In the largest joint of a robot arm, this shaft joins a frameless motor to a strain wave gear. Distances run rearward from the front of the gear's wave generator. The wave generator has a 24 mm bore and ends at 17.5 mm; a lip seal for a 25 mm shaft runs at 40 to 45 mm. Bearings of 25 x 37 x 7 mm lie at 46.5 to 53.5 and 101 to 108 mm, and the glued-on rotor, with a 48 mm bore, at 61 to 93 mm. A brake disc at 111 to 120 mm and an encoder hub from 120.5 mm also have 24 mm bores. The hub's bore ends at a shoulder at 127.7 mm; the shaft stops 0.8 mm short of it, so that the hub can be set lengthwise. A separate 18 mm tube passes through the middle, and a face seal runs on the front end. The motor gives 8.5 N m at about 2,000 rpm and the brake 10 N m. Make 120 a year.

The shaft has to be hollow, run true in two bearings and wear well under a seal. It is turned in two chuckings from 42CrMo4, which can be hardened under the seal; the seats are ground.

The bore is 19 mm, which leaves 0.5 mm all round the inner tube. The thinnest wall is then 2.5 mm at the end seats. At the brake's 10 N m it sees only about 6 MPa in torsion, so stiffness and fits decide the shape, not strength.

Diameters step down from the middle. The bearings' journals are 25.006 mm and the end seats 24.04 mm, so a bearing slides freely over an end seat. If the front journal ran on at full size to the wave generator, the front bearing would have to be pressed along 29 mm of it to reach its place, and could score the seal's track on the way. From 17.5 to 46 mm the shaft is therefore ground to 24.97 ± 0.01 mm, which the bearing clears by at least 0.01 mm and the seal still fits. The 0.04 mm of interference holds wave generator, brake disc and encoder hub without keys, which would cut through much of the thin wall.

A drum of 47.94 mm leaves a 0.03 mm bond line for the rotor, and a 51 mm collar in front stops it. Shoulders of 27.6 mm locate both bearings.

The model, in CadQuery:

```python
"""Motor shaft L. z runs forward from the joint's seam, which lies 2.5 mm ahead of the wave generator: the brief's zero is z = -2.5, and its distances run toward -z."""

import math
import cadquery as cq

BEARINGS = {"ET2418": (18, 24, 4), "6805": (25, 37, 7)}  # bore, outside, width
LEAD = 0.5  # lead-in chamfer of bores and spigots
GLUE = 0.03  # bond line
JOURNAL_TIGHT = 0.003
TRACK_LOOSE = 0.015  # off the radius of the seal's track, which is ground to 24.97 +-0.01 across
WAVE_SPRING = 1.5
HUB_REACH = 2.5
HUB_PLAY = 0.8


class JointSize:
    """One size of joint module. Its z runs along the axis from the seam, the output on the plus side."""

    def __init__(self, **sizes):
        # Those of the sizes that the shaft and its places need
        self.spline, self.roller, self.brim, self.plate = sizes["spline"], sizes["roller"], sizes["brim"], sizes["plate"]
        self.drum, self.stack, self.coil, self.hollow = sizes["drum"], sizes["stack"], sizes["coil"], sizes["hollow"]
        self.ball, self.tight, self.steady, self.rib, self.brake_length = sizes["ball"], sizes["tight"], sizes["steady"], sizes["rib"], sizes["brake_length"]
        self.journal, self.race = BEARINGS[self.ball][0] / 2, BEARINGS[self.ball][2]
        self.z_spline = -self.spline
        self.z_roller = self.z_spline - self.roller
        self.z_brim = self.z_roller - self.brim
        self.z_plate = self.z_brim - self.plate
        self.z_stack = self.z_plate - 1.5 - self.coil
        self.z_floor = self.z_stack - self.stack - self.coil - 2
        self.z_spring = self.z_floor - self.race - WAVE_SPRING
        self.z_back = self.z_spring - 1.5
        self.z_brake = self.z_back - self.brake_length
        self.z_hub = self.z_brake - HUB_REACH
        self.z_tail = self.z_hub + BEARINGS[self.steady][2] + self.rib + HUB_PLAY


LARGE = JointSize(spline=17, roller=30, brim=4, plate=5,
                  drum=24, stack=32, coil=6, ball="6805", tight=0.02, hollow=9.5, steady="ET2418", rib=0.8, brake_length=19)


def broken(points):
    """A turned profile (r, z); a third number chamfers that corner."""
    out = []
    for k, p in enumerate(points):
        if len(p) == 2:
            out.append(p)
            continue
        for q in (points[k - 1], points[(k + 1) % len(points)]):
            f = p[2] / math.dist(p[:2], q[:2])
            out.append((p[0] + (q[0] - p[0]) * f, p[1] + (q[1] - p[1]) * f))
    return out


def cam_seat(j):
    """Front and rear of the wave generator."""
    return -2.5, j.z_spline - 3


def ground_seats(j):
    """Radius of the stubs that carry wave generator, brake disc and encoder hub, and of the journals."""
    return j.journal - 0.5 + j.tight, j.journal + JOURNAL_TIGHT


def motor_shaft_profile(j):
    (stub, journal), abut, rear = ground_seats(j), j.journal + 1.3, j.z_stack - j.stack
    track, step = j.journal - TRACK_LOOSE, j.z_plate + j.race + 0.5  # the front bearing slides over the seal's track as far as this step
    return [(j.hollow, j.z_tail, 0.3), (stub, j.z_tail, 0.3),
            (stub, j.z_floor - j.race - 1), (journal, j.z_floor - j.race - 1, 0.3), (journal, j.z_floor),
            (abut, j.z_floor), (abut, rear), (j.drum - GLUE, rear, LEAD), (j.drum - GLUE, j.z_stack), (j.drum + 1.5, j.z_stack), (j.drum + 1.5, j.z_stack + 2), (abut, j.z_stack + 2),
            (abut, j.z_plate), (journal, j.z_plate), (journal, step), (track, step), (track, cam_seat(j)[1], 0.3), (stub, cam_seat(j)[1]), (stub, cam_seat(j)[0], 0.3), (j.hollow, cam_seat(j)[0], 0.3)]


profile = motor_shaft_profile(LARGE)

result = cq.Workplane("XZ").polyline(broken(profile)).close().revolve(360, (0, 0, 0), (0, 1, 0))
```
